The forearm of a hand-set robot arm rises and falls while a tie below it keeps the wrist level. This part is the upper member of that parallelogram and hides what lies inside. The rear pivot is the datum.

- Pivots 250 mm apart on 10 mm pins, 50 mm long, fixed in tongues 34 mm wide with ears of 9.5 mm radius. Plain bushes 13 mm outside carry the link on them.
- It swings from 30° below level to 20° above. A post stands 17 mm behind the rear pivot.
- Inside: a tie 38.8 mm wide, pivoted 28 mm lower, and a 19 mm gas spring whose 8 mm pin sits 180 mm forward and 4 mm down. The spring's hand lever hangs out below.
- A 4 mm cable leaves over the front tongue.
- Up to 1.6 kN along the link.
- 80 a year.

Everything inside has to go in from below and the lever has to come out there, so the section is a channel open downward. It is the same over its whole length, which suits a 6063 extrusion: the workshop only mills the ends and reams the pin holes in line through both walls.

The channel is 50 x 54 mm. Walls of 4.5 mm leave 41 mm inside, 1.1 mm either side of the tie. The 4 mm roof passes 1.5 mm above the tongues' ears, and the flanks reach 39 mm below the pivots, past the tie's lower pins. At 1.6 kN each wall bears 800 / (13 x 4.5) = 14 MPa at its bush.

With square ends, the lower rear corner would strike the post at 30° down. I slope both ends by 34°, which keeps that corner more than 4 mm clear. A 12 mm notch in the roof's front end lets the cable out.

CAD program (FreeCAD, mm):

```python
"""Spring link. About its rear pivot; x runs forward, z up."""

import FreeCAD as App
import Part
from FreeCAD import Vector
from math import acos, cos, pi, radians, sin, tan

PRESS = 0.02  # seats of pressed dowels are this much under size (N7 to P7)
SPRING_L, SPRING_HALF, SPRING_WALL, SPRING_TOP, SPRING_LOW, SPRING_ROOF = 250, 25, 4.5, 15, -39, 4
TIE_PIN = 8
BUSH_D = 13
GAS_PIN = (180, -4)
Y = Vector(0, 1, 0)


def point(axis, at, u, v):
    """Sketch coordinates are (y, z) across X, (x, z) across Y and (x, y) across Z."""
    return Vector(*{"X": (at, u, v), "Y": (u, at, v), "Z": (u, v, at)}[axis])


def sketch(axis, at, corners):
    """A face through corners; a third number rounds that corner."""
    spots, legs = [point(axis, at, *c[:2]) for c in corners], []
    for k, corner in enumerate(corners):
        here, r = spots[k], corner[2] if len(corner) > 2 else 0
        if not r:
            legs.append((here, None, here))
            continue
        back, on = (spots[k - 1] - here).normalize(), (spots[(k + 1) % len(spots)] - here).normalize()
        half = acos(back.dot(on)) / 2
        legs.append((here + back * (r / tan(half)), here + (back + on).normalize() * (r / sin(half) - r), here + on * (r / tan(half))))
    edges = []
    for (start, middle, end), following in zip(legs, legs[1:] + legs[:1]):
        if middle is not None:
            edges.append(Part.Arc(start, middle, end).toShape())
        if (following[0] - end).Length > 1e-5:
            edges.append(Part.LineSegment(end, following[0]).toShape())
    return Part.Face(Part.Wire(edges))


def box(u0, u1, v0, v1, r=0):
    return [(u0, v0, r), (u1, v0, r), (u1, v1, r), (u0, v1, r)]


def mirrored(half):
    """An outline from its half on the positive side of u = 0."""
    return [*half, *[(-c[0], *c[1:]) for c in reversed(half)]]


def pad(axis, start, end, corners):
    return sketch(axis, start, corners).extrude(point(axis, end - start, 0, 0))


def ream(d, at, depth):
    """The tool for a reamed through hole that enters at a spot and runs along Y."""
    r, mouth = d / 2, 0.3
    profile = [(0, 0), (r + mouth, 0), (r, mouth), (r, depth), (0, depth), (0, 0)]
    face = Part.Face(Part.makePolygon([at + Vector(u, v, 0) for u, v in profile]))
    return face.revolve(at, Y, 360)


SPRING_SECTION = mirrored([(SPRING_HALF, SPRING_TOP, 7), (SPRING_HALF, SPRING_LOW, 1), (SPRING_HALF - SPRING_WALL, SPRING_LOW, 1), (SPRING_HALF - SPRING_WALL, SPRING_TOP - SPRING_ROOF, 2.5)])

r, lean = SPRING_TOP, radians(34)
corner, foot = r * tan(pi / 4 + lean / 2), -r / cos(lean) - SPRING_LOW * tan(lean)
part = pad("X", -r, SPRING_L + r, SPRING_SECTION)
part = part.common(pad("Y", -SPRING_HALF - 1, SPRING_HALF + 1, [(-corner, r, r), (foot, SPRING_LOW, 6), (SPRING_L - foot, SPRING_LOW, 6), (SPRING_L + corner, r, r)]))
part = part.cut(pad("Z", 0, r, box(SPRING_L - 8, SPRING_L + 2 * r, -6, 6, 6)))  # cable notch
for x in (0, SPRING_L):
    part = part.cut(ream(BUSH_D, Vector(x, -SPRING_HALF, 0), 2 * SPRING_HALF))
part = part.cut(ream(TIE_PIN - PRESS, Vector(GAS_PIN[0], -SPRING_HALF, GAS_PIN[1]), 2 * SPRING_HALF))

result = part.removeSplitter()
Part.show(result)
```
